A ring has to keep rain and dust out between a charging inlet's collar and its twist-on cap. Depths are from the cap's seat, towards the collar.
- Inside, it fits round a ring 69.8 mm across. The cap's skirt, 84 mm across at the seat, surrounds it.
- A shoulder 71.8 mm across holds its inner edge at 2 mm depth.
- The collar's rim stops at 2.5 mm, give or take 0.2. Its flat, unbroken part runs from 78 to 81.8 mm across.
- The cap turns 60° while the seal touches. A gloved hand does this, so the seal should press with no more than about 40 N.
- It must spring back after months closed, from -30 to +50 °C.
- We need 20,000 a year.

A plain ring is too stiff. Squeezing 3 mm of width by a quarter takes about 740 mm² × 0.6 MPa = 444 N. The seal has to bend instead.

So a flat base, 2 mm thick, carries a lip that leans outwards from its heel. The lip's tip lies about 80 mm across, on the unbroken part of the rim, and reaches 3.3 mm deep. The collar bends it back by 0.8 mm. Behind it the ring thins to a 0.8 mm foot, which gives it room to move. I estimate 26 N of pressure, and about 41 N with the gap 0.2 mm tight, just at the limit; this needs a test.

Silicone of about 50 Shore A keeps its spring in the cold and after long closure. The inner edge fills the 2 mm under the shoulder, so no glue is needed. The mould parts at the ring's back, leaving no flash on the lip.

CAD program (FreeCAD, mm):

```python
"""Cap seal. A ring with a lip that the collar's rim bends back by 0.8; z = 0 lies on the cap."""

import math

import FreeCAD as App
import Part
from FreeCAD import Vector

CAP_R = 44.7
CAP_WALL = 2.5
RING_R = 34.9
CAP_SEAL_T, SEAL_HEEL_R, SEAL_LIP_R = 2, 38, 39.8
SEAL_FOOT_T, SEAL_LIP_H = 0.8, 3.4


def profile(*corners):
    """A section in the XZ plane from corners (r, z), or (r, z, radius) where rounded."""
    points = [Vector(c[0], 0, c[1]) for c in corners]
    ends = []  # where the outline reaches and leaves each corner
    arcs = []
    for i, c in enumerate(corners):
        p = points[i]
        if len(c) == 3:
            radius = c[2]
            back = (points[i - 1] - p).normalize()
            ahead = (points[(i + 1) % len(points)] - p).normalize()
            half = back.getAngle(ahead) / 2
            setback = radius / math.tan(half)
            start, end = p + back * setback, p + ahead * setback
            middle = p + (back + ahead).normalize() * (radius / math.sin(half) - radius)
            ends.append((start, end))
            arcs.append(Part.Arc(start, middle, end).toShape())
        else:
            ends.append((p, p))
            arcs.append(None)

    edges = []
    for i, arc in enumerate(arcs):
        edges.append(Part.LineSegment(ends[i - 1][1], ends[i][0]).toShape())
        if arc:
            edges.append(arc)
    return Part.Face(Part.Wire(edges))


outer = CAP_R - CAP_WALL - 0.3
section = profile((RING_R, 0), (outer, 0), (outer, -SEAL_FOOT_T), (SEAL_HEEL_R + 0.6, -SEAL_FOOT_T, 0.3), (SEAL_LIP_R + 0.7, 0.6 - SEAL_LIP_H, 0.3),
                  (SEAL_LIP_R, -SEAL_LIP_H, 0.3), (SEAL_HEEL_R, -CAP_SEAL_T, 0.5), (RING_R, -CAP_SEAL_T))

result = section.revolve(Vector(0, 0, 0), Vector(0, 0, 1), 360)
Part.show(result)
```
